Four removable clamps press a vacuum chamber's lid onto its flange when there is no vacuum to hold it. Each has two halves drawn together by an M10 bolt, tightened to 10 N m; this is the upper half, which must slide on the bolt and pass at least 1.5 kN to the lid. Both flanges are 180 mm across and have a groove 2 mm deep in the back, from 165 to 175 mm diameter. Tightened, the groove floors are 23.9 mm apart. The bolt stands on a 196 mm circle, with an 18 mm washer under its head, and should be pulled but not bent. The lower half is tapped for the bolt and otherwise mirrors this one about the middle of the joint. Make 80 a year, for indoor use and frequent handling.

A hook on one side of a bolt bends it, so this half also gets a heel on the other side. The heel reaches 11.95 mm below the groove's floor, half of 23.9, and meets the other half's heel there.

At 10 N m the M10 bolt pulls about 5 kN. The heel's middle is 8.5 mm from the bolt and the tooth's 13.25 mm, so the tooth gets 5 × 8.5 / 21.75 = 1.95 kN.

The tooth is 3.5 mm thick in a 5 mm groove. Behind it a throat 2.5 mm high clears the flange's outer lip, and a skirt runs down the rim with 0.5 mm of play to keep the claw square.

It is milled from 304 bar, 18 mm wide, with a 10.5 mm hole so that it slides. Through the hole the section is 7.5 x 19 mm, and 26 N m gives 57 MPa, well inside the steel's yield.

CAD program (FreeCAD, mm):

```python
"""Sliding claw."""

import FreeCAD as App
import Part
from FreeCAD import Vector

LIP_EDGE, EDGE = 0.3, 1
WEB = 3.9
ISO_D = 180
ISO_T = 12
CLAW_IN = 165
CLAW_DEPTH = 2
CLAW_BOLT = dict(d=10, length=40, af=16, head=6.4, hole=10.5, circle=196)  # ISO 4017
CLAW_W, CLAW_BACK, CLAW_SKIRT, CLAW_BEVEL = 18, 11, 8, 4
CLAW_PLAY, CLAW_TOOTH = 0.5, 3.5
HEEL_FROM, HEEL_TO = 6, 11
CLAW_HEEL = ISO_T + WEB / 2 - CLAW_DEPTH
CLAW_NOSE = (CLAW_BOLT["circle"] - CLAW_IN) / 2 - CLAW_PLAY
CLAW_CHEEK = (CLAW_BOLT["circle"] - ISO_D) / 2 - CLAW_PLAY
CLAW_THROAT = CLAW_DEPTH + CLAW_PLAY


def cutter(x_max, z_min, length, height):
    """Box across the whole width of the claw, reaching back from x_max."""
    return Part.makeBox(length, 2 * CLAW_W, height, Vector(x_max - length, -CLAW_W, z_min))


hole = CLAW_BOLT["hole"]

half = Part.makeBox(CLAW_NOSE + HEEL_TO, CLAW_W, CLAW_HEEL + CLAW_BACK,
                    Vector(-CLAW_NOSE, -CLAW_W / 2, -CLAW_HEEL))
half = half.makeFillet(2 * EDGE, [e for e in half.Edges if e.BoundBox.ZLength > 1])
half = half.makeChamfer(LIP_EDGE, [e for e in half.Edges if e.CenterOfMass.z > CLAW_BACK - 0.001])

skirt = cutter(-CLAW_CHEEK, -CLAW_SKIRT, CLAW_NOSE, CLAW_SKIRT)
throat = cutter(-CLAW_CHEEK, 0, CLAW_NOSE - CLAW_TOOTH - CLAW_CHEEK, CLAW_THROAT)
heel = cutter(HEEL_FROM, -CLAW_SKIRT - CLAW_HEEL, 2 * CLAW_NOSE, CLAW_HEEL)
bevel = Part.Face(Part.makePolygon([
    Vector(-CLAW_NOSE + CLAW_BEVEL, -CLAW_W, CLAW_BACK),
    Vector(-CLAW_NOSE, -CLAW_W, CLAW_BACK + CLAW_BEVEL),
    Vector(-CLAW_NOSE - CLAW_BEVEL, -CLAW_W, CLAW_BACK),
    Vector(-CLAW_NOSE, -CLAW_W, CLAW_BACK - CLAW_BEVEL),
    Vector(-CLAW_NOSE + CLAW_BEVEL, -CLAW_W, CLAW_BACK),
])).extrude(Vector(0, 2 * CLAW_W, 0))
bore = Part.makeCylinder(hole / 2, CLAW_HEEL + CLAW_BACK + 2, Vector(0, 0, -CLAW_HEEL - 1))

for tool in (skirt, throat, heel, bevel, bore):
    half = half.cut(tool)

result = half.removeSplitter()
Part.show(result)
```
